The back of an electrical cabinet needs a removable closure that also carries its fan and lets the cables in. Datum: the middle of the lower edge, on the deck, seen from inside with x to the right.

- Side panels: inner faces at x = ±193.5, leaning inward at 45° over the top 10 mm. The top cover's underside is at 588.5.
- Frame posts behind it have M6 threads at x = ±174.4, heights 76 and 528.
- Fan: 120 mm square, 135 m³/h, centred at (0, 270), four M4 screws on a 105 mm square.
- M20 cable gland at (125, 100).
- Grommet for a 25 mm hole, in thin sheet, at (125, 380).
- M4 earth stud on the inner face at (-100, 410), since the mains cable comes in here. It is a part of its own, welded on.
- IP20: no finger may reach the fan.
- Dry room; the fan weighs 0.17 kg.
- 150 a year.

It carries almost nothing, so a flat sheet of DC01, 1.52 mm thick, is enough; the posts behind it keep it straight. Laser cutting makes the outline, the grille and the openings in one go, and no bend is needed. The earth stud is then welded on and masked, so that its lug meets bare metal, and powder coating follows. The program leaves the stud out.

The panel is 386.4 mm wide, 0.3 mm clear of each side panel. It starts 0.5 mm above the deck and ends 0.2 mm under the cover. The upper corners are cut by 10 mm to follow the leaning side panels.

The fan's grille is nine slots within a 117 mm circle. They are 6 mm wide, half of what IP20 allows, and open about 50 cm² in all. The fan's hub and struts lie against the sheet and cover about 10 cm² of that, so its free flow would leave at 9.4 m/s. That takes some 50 Pa, so the fan will move less than its 135 m³/h.

The four fixing holes are 7.6 mm for M6, since a welded frame is less exact than the sheet. Gland and grommet get 20.2 and 25 mm holes.

CAD program (FreeCAD, mm):

```python
"""Rear panel."""

import math
import FreeCAD as App
import Part
from FreeCAD import Vector

SKIN_T = 1.52
EDGE_BREAK = 0.3
TUBE = 38.1
CLEAR = {2: 2.4, 3: 3.4, 4: 4.5, 5: 5.5, 6: 6.6, 8: 9, 12: 13.5}
CABLE_HOLE = 25
CAB_X = 195
CAB_H = 590
CAB_BEVEL = 10
PANEL_SCREW_ZS = (76, 528)
FRAME_X = CAB_X - SKIN_T - TUBE / 2
FAN_AT, GLAND_AT, GROMMET_AT, FAN_SCREWS = (0, 270), (125, 100), (125, 380), 105  # on the rear panel


def drill(sheet, places, d):
    return sheet.cut([Part.makeCylinder(d / 2, SKIN_T + 2, Vector(x, y, -1)) for x, y in places])


def corners_of(size, center):
    return [(center[0] + i * size[0] / 2, center[1] + j * size[1] / 2) for i in (-1, 1) for j in (-1, 1)]


def slot(x, y, length, width):
    r = width / 2
    a = length / 2 - r
    wire = Part.Wire([
        Part.LineSegment(Vector(x - a, y - r, 0), Vector(x + a, y - r, 0)).toShape(),
        Part.Arc(Vector(x + a, y - r, 0), Vector(x + a + r, y, 0), Vector(x + a, y + r, 0)).toShape(),
        Part.LineSegment(Vector(x + a, y + r, 0), Vector(x - a, y + r, 0)).toShape(),
        Part.Arc(Vector(x - a, y + r, 0), Vector(x - a - r, y, 0), Vector(x - a, y - r, 0)).toShape(),
    ])
    return Part.Face(wire).extrude(Vector(0, 0, SKIN_T))


def break_edges(sheet, t):
    """Breaks the cut edges of a flat sheet, on both of its sides."""
    return sheet.makeChamfer(EDGE_BREAK, [edge for edge in sheet.Edges if edge.Length > t + 0.01])


def rear_screws():
    return [(side * FRAME_X, z) for side in (-1, 1) for z in PANEL_SCREW_ZS]


half = CAB_X - SKIN_T - 0.3
top = CAB_H - SKIN_T - 0.2
points = [(-half, 0.5), (half, 0.5), (half, top - CAB_BEVEL), (half - CAB_BEVEL, top),
          (-half + CAB_BEVEL, top), (-half, top - CAB_BEVEL)]
outline = Part.makePolygon([Vector(x, y, 0) for x, y in points + points[:1]])
piece = Part.Face(outline).extrude(Vector(0, 0, SKIN_T))

grille = []
for row in range(-4, 5):  # the fan's grille
    length = round(2 * math.sqrt(57 ** 2 - (12 * row) ** 2))
    grille.append(slot(FAN_AT[0], FAN_AT[1] + 12 * row, length, 6))
piece = piece.cut(grille).Solids[0]

piece = break_edges(piece, SKIN_T)
piece = drill(piece, rear_screws(), CLEAR[6] + 1)
piece = drill(piece, corners_of((FAN_SCREWS, FAN_SCREWS), FAN_AT), CLEAR[4])
piece = drill(piece, [GLAND_AT], 20.2)
piece = drill(piece, [GROMMET_AT], CABLE_HOLE)

result = piece
Part.show(result)
```
